Design the moving end of a toggle strut. It passes the force of a coil spring to a crank's pin and slides on a guide stem, 11.9 mm across, that runs down the spring's middle and straddles the pin.

All distances count from the pin's axis. The hardened pin is 8 mm across and lies between two crank cheeks 16 mm apart, whose eyes have a radius of 7.5 mm. The spring is 40 mm outside, of 5.3 mm wire. At dead centre its far end is 47 mm away and it must then be 36.5 mm long, where it pushes with 1,080 N. The guide's own spring pilot then ends 43 mm away.

The crank swings 100° each time, so the seat rocks on the pin while it slides on the stem, in grease. Past open it swings on by up to 7° into the buffers. The cheeks' hubs, 14.5 mm in radius, then have their axis 28 mm to the side of the pin's and, seen from the spring, 0.9 mm behind it. It must not come off the pin sideways. Allow for 600 a year.

The seat has three jobs on one axis: ride on the pin, slide on the stem and carry the spring. That makes it a turned part with one milled slot.

Its sleeve is 15.6 mm across, which leaves 0.2 mm to each cheek. The 12 mm bore runs up to 32 mm from the pin, so the stem guides it over more than twice its diameter. At dead centre 11 mm remain to the guide's pilot.

The spring stands on a collar 38 mm across. The collar's face is 10.5 mm from the pin, as the spring's length demands, and its back at 8 mm clears the cheeks' eyes by 0.5 mm. A 29 mm pilot centres the spring, whose inside is 40 - 10.6 = 29.4 mm.

With a square back edge, the collar strikes the cheeks' hubs when the crank swings on past open. At the cheeks' inner faces, 8 mm from the middle, it still reaches √(19² - 8²) = 17.2 mm to the side. A square edge then comes within √(8.9² + 10.8²) = 14.0 mm of the hubs' axis, 0.5 mm less than their radius. So that edge has a bevel of 1.5 mm at 45°, which clears the hubs by 0.4 mm.

The saddle is a slot 8.8 mm wide with a round root. Legs reach 5 mm past the pin's axis and keep the seat on it. The pin bears only on the sleeve's wall, twice 1.8 mm, with 1,080 / 3.6 = 300 N/mm. The root's radius is 4.4 mm and the pin's 4 mm, so they touch along a strip only 0.8 mm wide. With a relative radius of 4 x 4.4 / 0.4 = 44 mm, the Hertzian pressure peaks at √(300 x 113,000 / (π x 44)) = 495 MPa, which the hardened pin and a nitrided saddle bear. As it also rocks there, the 42CrMo4 is nitrided, and the bore is honed afterwards.

CAD program (CadQuery, mm):

```python
"""Spring seat. Its saddle rides on the toggle pin, between the crank's cheeks."""

import cadquery as cq

PIN_D = 8
TOGGLE_R = 28
COLLAR_D, COLLAR_T, PILOT_D, PILOT_H, STEM_D = 38, 2.5, 29, 4, 12  # both ends of the strut centre the spring, and one slides in the other
SEAT_NOSE, SEAT_LEGS, SEAT_COLLAR, SEAT_L = 15.6, 5, 8, 32
STRUT_SLOT = PIN_D + 0.8
COLLAR_BEVEL = 1.5  # on the collar's back edge, clears the cheeks' hubs when the crank swings on past open


def strut_end(nose, back, collar, length):
    """A round nose about the origin, and a collar and pilot for the spring toward +z."""
    return (
        cq.Workplane("XY", origin=(0, 0, -back))
        .circle(nose / 2)
        .extrude(back + length)
        .faces("<Z").edges().chamfer((nose - STEM_D) / 4 - 0.3)
        .faces(">Z").edges().chamfer(0.6)
        .union(cq.Workplane("XY", origin=(0, 0, collar)).circle(COLLAR_D / 2).extrude(COLLAR_T).faces("<Z").edges().chamfer(COLLAR_BEVEL))
        .union(cq.Workplane("XY", origin=(0, 0, collar)).circle(PILOT_D / 2).extrude(COLLAR_T + PILOT_H))
    )


def strut_slot(root, way):
    """For the toggle pin, which lies along y: round at its root, and open toward +z (way 1) or -z (-1)."""
    return (
        cq.Workplane("XZ")
        .center(0, root + way * TOGGLE_R)
        .slot2D(2 * TOGGLE_R, STRUT_SLOT, 90)
        .extrude(SEAT_NOSE, both=True)
    )


seat = (
    strut_end(SEAT_NOSE, SEAT_LEGS, SEAT_COLLAR, SEAT_L)
    .faces(">Z").workplane(origin=(0, 0, SEAT_L))
    .hole(STEM_D)
    .cut(strut_slot(PIN_D / 2, -1))
)

result = seat
```
